A small underwater vehicle has a flooded pocket in the rear of each hollow wing. A float there must add lift without rattling.

- Net lift: at least 16 g in fresh water; depth 50 m (0.5 MPa).
- Datum: the hull's axis, y outboard, z up. The pocket lies between two flat ribs, 17.2 mm apart along the hull.
- The wing's inner skin narrows aft. At the float's aft end it leaves z −20.8 to −53.3 at y 60, −26.1 to −54.6 at y 75, and −31.8 to −53.6 at y 90. The space closes before y 103.
- Inboard, a cylinder of 54.8 mm radius about the axis belongs to other floats.
- A 4 mm drain hole through both ribs, at y 86, z −54.5, must stay open.
- The left and right pockets are mirror images; one shape should serve both.
- 240 a year.

The float needs lift at 0.5 MPa, so it is rigid closed-cell PVC foam of 80 kg/m³, which bears 1.2 MPa.

It is routed from a slab as a straight prism. Following the wing's double curve would gain little volume and need two hands of part. The six-sided outline is instead drawn to fit the pocket's narrow aft end, so it fits everywhere else. A prism also shows the mirrored outline from its other end, so turning it round serves the other wing.

The length is 17 mm, leaving 0.1 mm for glue at each rib. The outline's area is 1,156 mm², so the volume is 19.7 cm³ and the net lift 19.7 × 0.92 = 18 g.

The sloping top stays about 1 mm below the skin. The underside lies at about z −51.5 above the drain hole, so water can run out beneath the float.

The part in FreeCAD (millimetres):

```python
"""Aft wing float. x is the brief's y (outboard) and y its z (up), both from the hull's axis; z runs along the hull from the middle of the float's length."""

import FreeCAD as App
import Part
from FreeCAD import Vector

AFT_FLOAT_X, AFT_FLOAT = (203, 220), [(52.5, -19.6), (88, -31.9), (97.5, -36.4), (97.5, -50.5), (74, -52.6), (44, -44.4)]

points = AFT_FLOAT
ends = AFT_FLOAT_X
length = ends[1] - ends[0]

outline = Part.makePolygon([Vector(x, y, -length / 2) for x, y in points + points[:1]])
foam = Part.Face(outline).extrude(Vector(0, 0, length))

result = foam
Part.show(result)
```
